The owner of a small quadcopter pulls its battery out by the tail, and this open-topped case protects the cell. Take the front face and the underside as datums. The cell is 20 × 43 × 9 mm, with its long edges rounded by 1.5 mm, and may swell by 1 mm. Double-sided tape holds it to the floor, 9 mm behind the front. A connector socket faces forward, 8 mm wide with 1 mm chamfers on its lower edges, 6 mm long, from 5.65 to 9.65 mm high, with an 11 mm wide flange from 1.1 to 3.1 mm behind the front; it takes the push and pull of plugging.

A lid 1.25 mm thick, hollowed by 0.25 mm over most of the cell, is cemented on top, and a tab under it holds the socket down. Its rear tongue, 20.4 mm wide, is pressed down 2 mm to unlatch and must not be overbent. The bay is 23 mm wide, 12.4 mm high and 59 mm deep, with 1.65 mm sloping corners at the bottom of its mouth. Make 200,000 a year.

The bay limits width and height, while the length is free at the tail. The case is 22.6 mm wide and 64 mm long, so about 5 mm stands out for finger and thumb, with two small grip ribs underneath. It is 10.85 mm deep, and the lid brings it to 12.1 mm.

ABS suits both the mould and the solvent cement. Walls of 0.9 mm leave 20.6 to 20.8 mm for the 20 mm cell, and 9.95 mm of depth for its 9 mm and most of the swelling. A pouch swells most in its middle, where the lid's hollow makes this 10.2 mm, which takes the rest and tape up to 0.2 mm thick. The hollow ends 9.5 mm before the cell does. There 0.75 mm is left above the tape, for less swelling but also for the tongue, which dips about 0.4 mm at the cell's end; try the latch over a dummy of a swollen cell before the moulds are cut. The cell's rounded edges clear the chamfers inside the case. A cross wall holds the cell from behind, and the tape keeps it from sliding forward into the socket.

The lower edges have 1.6 mm chamfers that pass the corners in the bay's mouth. The square upper edges do not, so the battery enters one way up.

The socket drops into a notch in the front wall. Its flange is trapped between that wall and a rib, which take the plugging force. The tail wall is cut 2.3 mm lower, so the tongue can dip 2 mm and then lands.

The model, in CadQuery:

```python
"""Battery case. Its front face lies at y = -17 and its underside at z = 5.95; the tail points to +y."""

import cadquery as cq

WALL = 0.9
THICK_WALL = 1.25
SLIGHT_DRAFT = 0.6  # degrees, on walls and ribs
BELLY = 5
FLOOR = BELLY + WALL
CELL = (20, 43, 9)  # 902040 pouch cell over its protection circuit; case and lid leave its middle 1.2 for swelling and tape
CASE_HALF, CASE_FRONT, CASE_REAR, CASE_HEIGHT, CASE_CORNER = 11.3, -17, 47, 12.1, 2.2  # its tail stands out 5 for finger and thumb
CASE_KEY = 1.6
CASE_FOOT = FLOOR + 0.05
CASE_TOP = CASE_FOOT + CASE_HEIGHT
CASE_RIM = CASE_TOP - THICK_WALL
CELL_FRONT = -8
GRIP_YS = (43, 44.6)
GRIP_HEIGHT = 0.4
LATCH_DIP = 2.3
PLUG_HALF = 4
PLUG_FOOT = 11.6
PLUG_TOP = 15.6
PLUG_KEY = 1
SOCKET_LENGTH = 6
PLUG_FLANGE_HALF, PLUG_FLANGE = 5.5, (1.1, 3.1)  # from the mating face


def rib(x0, x1, y0, y1, z0, z1, draft=SLIGHT_DRAFT, radius=0):
    """An outline at z0 that is drawn toward z1 and narrows on its way."""
    plan = cq.Sketch().rect(x1 - x0, y1 - y0)
    if radius:
        plan = plan.vertices().fillet(radius).reset()
    body = (
        cq.Workplane("XY", origin=((x0 + x1) / 2, (y0 + y1) / 2, z0))
        .placeSketch(plan)
        .extrude(abs(z1 - z0), taper=draft)
    )
    return body if z1 > z0 else body.mirror("XY", (0, 0, z0))


def across(corners, x0, x1):
    """A side view (y, z) that runs from x0 to x1."""
    return cq.Workplane("YZ", origin=(x0, 0, 0)).polyline(corners).close().extrude(x1 - x0)


def along(corners, y0, y1):
    """A front view (x, z) that runs from y0 to y1."""
    return cq.Workplane("XZ", origin=(0, y0, 0)).polyline(corners).close().extrude(y0 - y1)


def keyed(half, y0, y1, z0, z1, key):
    """A bar along y with its lower edges chamfered, which fits its seat one way up only."""
    return along([(half - key, z0), (half, z0 + key), (half, z1), (-half, z1), (-half, z0 + key), (key - half, z0)], y0, y1)


def plug_notch(y0, y1):
    """The seat of one half of the battery connector, open upward."""
    return keyed(PLUG_HALF + 0.05, y0, y1, PLUG_FOOT, CASE_TOP, PLUG_KEY)


def case_body(wall):
    return (
        rib(wall - CASE_HALF, CASE_HALF - wall, CASE_FRONT + wall, CASE_REAR - wall, CASE_RIM, CASE_FOOT + wall, radius=CASE_CORNER - wall)
        .faces("<Z")
        .edges()
        .chamfer(CASE_KEY - 0.6 * wall)
    )


floor, back, cell_end = CASE_FOOT + WALL, CASE_FRONT + PLUG_FLANGE[1], CELL_FRONT + CELL[1] + 0.4
case = case_body(0).cut(case_body(WALL))
for y in GRIP_YS:
    case = case.union(
        across(
            [(y - 0.5, CASE_FOOT), (y + 0.5, CASE_FOOT), (y + 0.2, CASE_FOOT - GRIP_HEIGHT), (y - 0.2, CASE_FOOT - GRIP_HEIGHT)],
            -8,
            8,
        )
    )

# pocket that takes the socket's flange, and a wall behind the cell
pocket_side = rib(PLUG_FLANGE_HALF + 0.1, PLUG_FLANGE_HALF + 1.2, CASE_FRONT + WALL - 0.1, back + 0.5, floor - 0.1, PLUG_TOP - 0.5)
cell_wall = rib(-CASE_HALF, CASE_HALF, cell_end, cell_end + 1.1, floor - 0.1, floor + CELL[2] - 0.1)
case = (
    case.union(rib(-PLUG_FLANGE_HALF - 1.2, PLUG_FLANGE_HALF + 1.2, back, back + 1.1, floor - 0.1, PLUG_TOP - 0.5))
    .union(pocket_side)
    .union(pocket_side.mirror("YZ"))
    .union(cell_wall.intersect(case_body(WALL / 2)))
)

# For the socket, and for the latch to dip into; the notch's floor keeps the latch from being overbent.
case = case.cut(plug_notch(CASE_FRONT - 1, CASE_FRONT + SOCKET_LENGTH)).cut(
    rib(-CASE_HALF - 1, CASE_HALF + 1, CASE_REAR - CASE_CORNER - 0.2, CASE_REAR + 1, CASE_TOP, CASE_RIM - LATCH_DIP)
)

result = case
```
